A cover is wanted for the belt tray on the near side of the robot's wrist fork.

The tray's face is flat, with a tapering, round-ended outline: 65 mm radius about the wrist axis and 56 mm about a point 240 mm toward the elbow. The edge of the arm is bevelled away outside that line. M4 threads, 8 mm deep, lie at these places, along and across from the wrist axis: (-56.5, 0), (36, ±55.5), (158, ±52) and (289.5, 0).

The widest opening under the cover is 104 mm across, round the wrist axis. A pulley runs there with its end 1 mm below the face.

People lean on the arm when it stands still, so allow for a push of 100 N. Oil mist and scale settle on it. Fitters take the cover off to tension the belt. 300 a year.

The pulley leaves only 1 mm, so the cover must be flat and stiff enough not to touch. I take 2.5 mm sheet of 5052. Pushed with 100 N in the middle of the 104 mm opening, and merely resting on its edge, it gives about 0.14 mm, reckoned as a round opening.

The blank is laser-cut and needs neither bends nor tooling. Its outline follows the arm's face 0.5 mm inside the edge: 64.5 mm radius at the wrist and 55.5 mm at the other end, 360 mm long in all. The cover then nowhere overhangs the bevel, where its edge could catch a sleeve or a sheet.

Six holes of 4.5 mm match the threads. Each has at least 6 mm from its centre to the edge. With plain holes the screw heads stay outside, and nothing reaches down to the belt.

The part in CadQuery (millimetres):

```python
"""Side cover."""

import math
import cadquery as cq

CLEARANCE = {3: 3.4, 4: 4.5, 5: 5.5, 6: 6.6, 8: 9, 10: 11, 12: 13.5, 16: 17.5}

COVER_T = 2.5
FORK_R, FORK_END, FORK_END_R = 69, 240, 57
COVER_INSETS = (4.5, 1.5)
COVER_SCREWS = [(-56.5, 0), (36, -55.5), (158, -52), (FORK_END + 49.5, 0), (158, 52), (36, 55.5)]

# Two round ends joined by their common tangents
r1, r2 = FORK_R - COVER_INSETS[0], FORK_END_R - COVER_INSETS[1]
normal = math.acos((r1 - r2) / FORK_END)
x1, y1 = r1 * math.cos(normal), r1 * math.sin(normal)
x2, y2 = FORK_END + r2 * math.cos(normal), r2 * math.sin(normal)

result = (
    cq.Workplane("XY")
    .moveTo(x1, -y1)
    .lineTo(x2, -y2)
    .threePointArc((FORK_END + r2, 0), (x2, y2))
    .lineTo(x1, y1)
    .threePointArc((-r1, 0), (x1, -y1))
    .close()
    .pushPoints(COVER_SCREWS)
    .circle(CLEARANCE[4] / 2)
    .extrude(COVER_T)
)
```
